- The stationary internal gear in a robot joint's reducer. It also backs the outer race of the output bearing.
- Datum: the bearing's rear face, on the axis; depths rearward.
- Housing: aluminium, bore 106 mm down to a web at 14.7. The web is 6 thick with an 87 bore.
- Bearing: outer race 106 mm outside; the race needs support near its rim.
- A second gear, up to 93 mm across, turns inside the front and ends at 8.2.
- Four planets, module 0.6, 44 teeth, on a 52.8 mm circle, run from 8.7 to 19.7. The ring has 132 teeth.
- A carrier, 68 mm across, turns behind it from 20.3.
- Peak torque on the ring: 304 N m, with shocks at each footfall.
- 18 a year.

304 N m on a 39.6 mm pitch radius, over four planets, is 1.9 kN on each 11 mm tooth face. That calls for hard teeth in a tough ring. Pre-hardened 42CrMo4 tube is turned, and its teeth are shaped and then induction-hardened. A broach for this one ring would not pay at 18 a year; a module 0.6 shaper cutter does, and it runs out freely behind the teeth. Heating only the teeth distorts the ring less, and the outside is ground true to them afterwards.

The section is stepped. A collar, 102 mm inside, reaches forward to back the bearing's race and leaves the second gear room to turn. A 6 mm web sits against the housing's web. The teeth run on behind it in a skirt of 86.5 mm that passes the 87 bore.

A press fit could slip under shock, so four 6 mm dowels on a 94.5 mm circle hold the torque. Each takes 304 / (4 × 0.047) = 1.6 kN, or 57 MPa in shear. Sixteen 7 mm holes between them save weight.

The model, in CadQuery:

```python
"""Fixed ring. The bearing's rear face is at z = -15.3, and rearward is -z; z = 0 is the joint's output face."""

import math
import cadquery as cq

LEAD_IN = 0.4
SLIP = 0.04
DOWEL_FREE = 0.02
SHIM_T = 0.3  # laminated, and peeled to 0.02 over the gap that is measured at each race of a crossed-roller bearing
BACKLASH = 0.03


def polar(radius, angle):
    return (radius * math.cos(math.radians(angle)), radius * math.sin(math.radians(angle)))


def circle_of(d, count):
    return [polar(d / 2, k * 360 / count) for k in range(count)]


MODULE = 0.6
FIXED_TEETH = 132
RING_HOLES = circle_of(94.5, 20)
RING_DOWELS, RING_WINDOWS = RING_HOLES[::5], [p for k, p in enumerate(RING_HOLES) if k % 5]
MAIN_D = 106
MAIN_W = 8
Z_FRONT = -7
Z_WEB = -30
Z_MAIN = Z_FRONT - SHIM_T - MAIN_W
Z_WHEEL = -24
Z_TAIL = -35


def inner_tip(count):
    return MODULE * (count - 2)


# The corners (radius, z) of the half section, with its chamfers.
FIXED_RING = [
    (102 / 2, Z_MAIN),
    ((MAIN_D - SLIP) / 2, Z_MAIN),
    ((MAIN_D - SLIP) / 2, Z_WEB + LEAD_IN),
    ((MAIN_D - SLIP) / 2 - LEAD_IN, Z_WEB),
    (86.5 / 2, Z_WEB),
    (86.5 / 2, Z_TAIL + LEAD_IN),
    (86.5 / 2 - LEAD_IN, Z_TAIL),
    (inner_tip(FIXED_TEETH) / 2, Z_TAIL),
    (inner_tip(FIXED_TEETH) / 2, Z_WHEEL),
    (102 / 2, Z_WHEEL),
]


def flanks(count, thin=BACKLASH):
    """Three points on each involute flank (20 degrees) of the gaps of an inner gear."""
    pitch_r, angle = MODULE * count / 2, math.radians(20)
    radii = (pitch_r - 1.1 * MODULE, pitch_r, pitch_r + 1.25 * MODULE)
    thick = math.pi * MODULE / 2 + thin

    def half(r):
        roll = math.acos(min(pitch_r * math.cos(angle) / r, 1))
        return math.degrees(thick / (2 * pitch_r) + math.tan(angle) - angle - math.tan(roll) + roll)
    return [[polar(r, k * 360 / count + side * half(r)) for r in radii[::-side]] for k in range(count) for side in (-1, 1)]


def toothed(plane, sides):
    """Draws the closed outline of the teeth on a workplane."""
    outline = plane.moveTo(*sides[-1][-1])
    for start, middle, end in sides:
        outline = outline.lineTo(*start).threePointArc(middle, end)
    return outline.close()


ring = cq.Workplane("XZ").polyline(FIXED_RING).close().revolve(360, (0, 0), (0, 1))

web = cq.Workplane("XY", origin=(0, 0, Z_WEB))
dowels = web.pushPoints(RING_DOWELS).circle((6 + DOWEL_FREE) / 2).extrude(Z_WHEEL - Z_WEB)
windows = web.pushPoints(RING_WINDOWS).circle(7 / 2).extrude(Z_WHEEL - Z_WEB)
teeth = toothed(cq.Workplane("XY", origin=(0, 0, Z_TAIL)), flanks(FIXED_TEETH)).extrude(Z_WHEEL - Z_TAIL)

result = ring.cut(dowels).cut(windows).cut(teeth)
```
